Each arm of a toy robot needs a pivot that ties it to a driven lever, and that clicks round when a child poses the arm.

- Datum: the outer face of the shoulder's collar, on the shoulder's axis; outward is positive.
- Lever: acetal, bore 11.2 mm. On the inside it has a cup with its floor at −7 mm and its rim at −10.6 mm. Round the cup run 24 V notches, crests at 8.8 mm radius, bottoms at 9.25 mm, flanks 21°.
- Arm: an ABS socket from +0.3 to +7 mm, 10.8 mm round with two flats 8.75 mm apart, one on each side of the arm. Its floor has a 2.5 mm pilot hole on the axis. The arm must not turn on the hub.
- Hold: the arm's weight is 4 mN m. Let go between 30 and 50 mN m.
- Abuse: 67 N parallel to the axis, on the hand 60 mm away from it.
- 200,000 a year; assembled from the inside.

The stem must be strong and the detent springy. Acetal does both, so hub and springs are one moulding.

The stem is about 11 mm across, with two flats 8.6 mm apart that key the arm. The flats lie on the arm's sides, where they take least from the section that bends. 67 N × 60 mm over a modulus of about 106 mm³ gives 38 MPa, against a yield near 65. A 6.1 mm well takes a 3 mm screw from inside and leaves 2.5 mm under its head.

The flange bears on the cup's floor. Two fingers, 1.2 mm thick and 6.7 mm long, each end in a round nub. To pass a crest a nub moves 0.44 mm, which takes about 5 N. Two of them give 2 × 5 × 8.8 × tan 21° = 34 mN m before friction, so the upper limit needs a test. Strain at the root is about 1.7%, and a 0.45 mm fillet eases it.

CAD program (CadQuery, mm):

```python
"""Shoulder hub."""

from math import cos, radians, sin, tan
import cadquery as cq

FINE_DRAFT = 0.6  # long posts and bores
HUB_D = 11
HUB_FLATS = 8.6
HUB_END = 7
HUB_WELL_D = 6.1
HUB_SCREW_D = 3
HUB_SCREW_SEAT = 2.5
CUP_D = 22.4
CUP_Z = (-10.6, -7)
NOTCH_R = (8.8, 9.25)
FINGER_X, FINGER_Y, NUB_ANGLE, NUB_AT, NUB_D = (-2.1, 4.6), (6, 7.2), 105, 8.44, 1.6  # drawn free, 0.07 into a notch; the detent slips at 30 to 50 mN m


def post(root, tip, d, draft=FINE_DRAFT):
    """A round post or core pin along z, d across at its tip and wider toward its root."""
    d_root = d + 2 * abs(tip - root) * tan(radians(draft))
    return (
        cq.Workplane("YZ")
        .polyline([(0, root), (d_root / 2, root), (d / 2, tip), (0, tip)])
        .close()
        .revolve(360, (0, 0, 0), (0, 1, 0))
    )


def keyed(root, tip):
    """The hub's stem. Its two flats lie on the sides, where a load on the hand bends it least."""
    grow = tip * tan(radians(FINE_DRAFT))
    key = (
        cq.Workplane("XY")
        .rect(2 * (HUB_D + grow), HUB_FLATS + 2 * grow)
        .workplane(offset=tip)
        .rect(2 * HUB_D, HUB_FLATS)
        .loft(ruled=True)
    )
    sides = cq.Workplane("XY").rect(1.5 * HUB_D, 1.5 * HUB_D).extrude(tip).cut(key)
    return post(root, tip, HUB_D - 0.32).cut(sides)


HUB_Z, HUB_SEAT = (CUP_Z[0] + 0.45, CUP_Z[1] - 0.15), HUB_END - HUB_SCREW_SEAT

(inner, outer), (tip, root) = FINGER_Y, FINGER_X
nub_x, nub_y = NUB_AT * cos(radians(NUB_ANGLE)), NUB_AT * sin(radians(NUB_ANGLE))
nub_end = nub_y + NUB_D / 2
thickness = HUB_Z[1] - HUB_Z[0]
floor = cq.Workplane("XY", origin=(0, 0, HUB_Z[0]))

# two spring fingers, each with a nub
fingers = (
    floor.pushPoints([((tip + root) / 2, way * (inner + outer) / 2) for way in (-1, 1)])
    .rect(root - tip, outer - inner)
    .extrude(thickness)
)
nubs = (
    floor.pushPoints([(nub_x, way * (inner + nub_end) / 2) for way in (-1, 1)])
    .slot2D(nub_end - inner, NUB_D, 90)
    .extrude(thickness)
)

flange = (
    floor.rect(CUP_D, HUB_WELL_D + 3)  # both ends bear on the cup's floor
    .extrude(thickness)
    .union(floor.center(root + CUP_D / 4, 0).rect(CUP_D / 2, 2 * outer).extrude(thickness))
    .intersect(floor.circle(NOTCH_R[0] - 0.2).extrude(thickness))
    .union(fingers)
    .union(nubs)
    .edges("|Z")
    .filter(lambda e: abs(e.Center().x - root) < 0.01 and abs(abs(e.Center().y) - inner) < 0.01)
    .fillet(0.45)
)

hub = flange.union(keyed(HUB_Z[1], HUB_END)).faces(">Z").edges().chamfer(0.4)
hub = hub.cut(post(HUB_Z[0], HUB_SEAT, HUB_WELL_D)).cut(
    cq.Workplane("XY", origin=(0, 0, HUB_SEAT))
    .circle((HUB_SCREW_D + 0.3) / 2)
    .extrude(HUB_END - HUB_SEAT)
)

result = hub
```
